- The upper half of a 5G radio's housing: it seals, cools and carries the radio under a drone.
- Datum: the joint face with the plastic radome below; z up, origin in the middle.
- Radome: 232 mm square, corners of 45 mm radius, with a foam gasket. M3 screws from above at x ±100, y 0 and ±88.
- Electronics: hang on M3 standoffs at x ±57.75, y ±60. A 50 x 50 mm module in the middle gives off 30 W, 2 mm below the datum.
- Suspension: M4 bolts from above at the same four places, 40 N in all.
- Cover: 138 x 200 mm, 6 mm thick, held by the same bolts. It lies on the part 41 mm above the datum and closes the fins into ducts, open at front and back.
- Ports: M12 x 1.5 for glands at x ±84, y 56, and for a vent at x 84, y 33.
- Room: a circle 300 mm across, 64 mm high.
- -10 to 40 °C, rain; 25 a year.

Heat leaves by the top, so the middle is a 3 mm floor with eight fins, 2.5 mm thick, that rise 37 mm above it. They give about 0.13 m². At an assumed 10 W/m²K, 30 W warm them by about 23 K, still to be tested.

Beside the fins, two hollow shoulders with a 3 mm roof rise to 33 mm and make room for the leads. Pads 8 mm thick in their tops hold the ports' threads.

Four 10 mm posts are threaded at both ends, M4 above and M3 below. The electronics' weight thus passes straight through them to the suspension.

Milling it would start from a 6 kg block. Investment casting in A356 gives thin fins without draft. The joint face and the posts get 1 mm of stock and are machined, since one must seal and the others set heights. Powder coat keeps the weather off.

The part in CadQuery (millimetres):

```python
"""Radio body. The finned casting; its gasket face is at z = 0. Unmachined, it has stock on that face and on the posts."""

import cadquery as cq

M3_CLEAR = 3.4
PITCH = {3: 0.5, 4: 0.7, 5: 0.8, 8: 1.25, 12: 1.5}
RADIO_W = 232
RADIO_R = 45
RADIO_BASE_T, SHOULDER_H, SHOULDER_TOP, SHOULDER_WALL = 3, 33, (216, 204, 42), 3
CHANNEL_W, FINS, FIN_PITCH, FIN_T, FIN_H = 144, 8, 16.5, 2.5, 41
RADIO_POSTS = [(x * 3.5 * FIN_PITCH, y) for x in (-1, 1) for y in (-60, 60)]
RADIO_POST_D, POST_TAP, STACK_TAP = 10, 11, 8
RADOME_SCREWS = [(x, y) for x in (-100, 100) for y in (-88, 0, 88)]
RADOME_SEAT = 6
RADOME_SEAT_D = 6.2
RADOME_SINK_D = 7.5
RADOME_BOSS_D = 14
LEDGE_W = 8
GLANDS, VENT, PORT_D, PORT_PAD = [(-84, 56), (84, 56)], (84, 33), 12, 8
COVER_L = 200
CENTER_MIN = (True, True, False)


def level(z):
    """A workplane at one height."""
    return cq.Workplane("XY", origin=(0, 0, z))


def rounded(width, length, radius):
    """A rectangle with round corners."""
    return cq.Sketch().rect(width, length).vertices().fillet(radius)


def pins(points, z, d, depth, way=1):
    """Cylinders that start at height z and go down, or up with way = -1."""
    return level(z).pushPoints(points).circle(d / 2).extrude(-way * depth)


def tapped(part, points, z, d, depth, way=1):
    """Blind threads, with the core drilled four pitches deeper."""
    part = part.cut(pins(points, z, d, depth, way))
    return part.cut(pins(points, z, d - PITCH[d], depth + 4 * PITCH[d], way))


machined = True

half, inner = RADIO_W / 2, RADIO_W - 2 * LEDGE_W
width, length, corner = SHOULDER_TOP
stock = 0 if machined else 1

body = (
    level(RADIO_BASE_T)
    .placeSketch(
        rounded(RADIO_W, RADIO_W, RADIO_R),
        rounded(width, length, corner).moved(cq.Location((0, 0, SHOULDER_H - RADIO_BASE_T))),
    )
    .loft(ruled=True)
    .edges(">Z")
    .fillet(6)
)
base = level(-stock).placeSketch(rounded(RADIO_W, RADIO_W, RADIO_R)).extrude(RADIO_BASE_T + stock)
channel = (
    level(RADIO_BASE_T)
    .box(CHANNEL_W, 2 * (half + 1), FIN_H - RADIO_BASE_T, centered=CENTER_MIN)
    .edges("|Y and <Z")
    .fillet(1)
)
body = body.union(base).cut(channel)

# each shoulder is hollow
hollow = (
    level(0)
    .placeSketch(
        rounded(inner, inner, RADIO_R - LEDGE_W),
        rounded(width - 7, length - 7, corner - 4).moved(cq.Location((0, 0, SHOULDER_H - SHOULDER_WALL))),
    )
    .loft(ruled=True)
    .union(level(0).placeSketch(rounded(inner, inner, RADIO_R - LEDGE_W)).extrude(-2))
    .cut(level(-2).box(CHANNEL_W + 2 * FIN_T, RADIO_W, FIN_H + 2, centered=CENTER_MIN))
    .edges(">Z")
    .fillet(1.5)
    .cut(level(-2).pushPoints(RADOME_SCREWS).circle(RADOME_BOSS_D / 2).extrude(FIN_H))
    .cut(level(-2).pushPoints([(x * 1.09, y) for x, y in RADOME_SCREWS]).rect(18, 8).extrude(FIN_H))
    .cut(level(SHOULDER_H - PORT_PAD).pushPoints(GLANDS + [VENT]).circle(10.5).extrude(PORT_PAD))
)
body = body.cut(hollow)

fin = [(half - 1, 1), (half - 4, 20), (COVER_L / 2 - 4, FIN_H - 1)]
for k in range(FINS):
    body = body.union(
        cq.Workplane("YZ", origin=((k - (FINS - 1) / 2) * FIN_PITCH - FIN_T / 2, 0, 0))
        .polyline(fin + [(-y, z) for y, z in fin[::-1]])
        .close()
        .extrude(FIN_T)
        .edges("|X")
        .edges("<<Z[1]")
        .fillet(20)
    )
roots = cq.selectors.BoxSelector(
    (2 - CHANNEL_W / 2, -1, RADIO_BASE_T - 0.1), (CHANNEL_W / 2 - 2, 1, RADIO_BASE_T + 0.1)
)
body = body.edges("|Y").edges(roots).fillet(1)

body = body.union(pins(RADIO_POSTS, FIN_H + stock, RADIO_POST_D, FIN_H + stock - 1))
body = body.cut(pins(RADOME_SCREWS, SHOULDER_H, RADOME_SINK_D, SHOULDER_H - RADOME_SEAT - 0.6))
if machined:
    body = tapped(body, RADIO_POSTS, FIN_H, 4, POST_TAP)
    body = tapped(body, RADIO_POSTS, 0, 3, STACK_TAP, -1)
    body = body.cut(pins(RADOME_SCREWS, SHOULDER_H, RADOME_SEAT_D, SHOULDER_H - RADOME_SEAT))
    body = body.cut(pins(RADOME_SCREWS, SHOULDER_H, M3_CLEAR, SHOULDER_H))
    body = body.cut(pins(GLANDS + [VENT], SHOULDER_H, PORT_D, PORT_PAD))

result = body
```
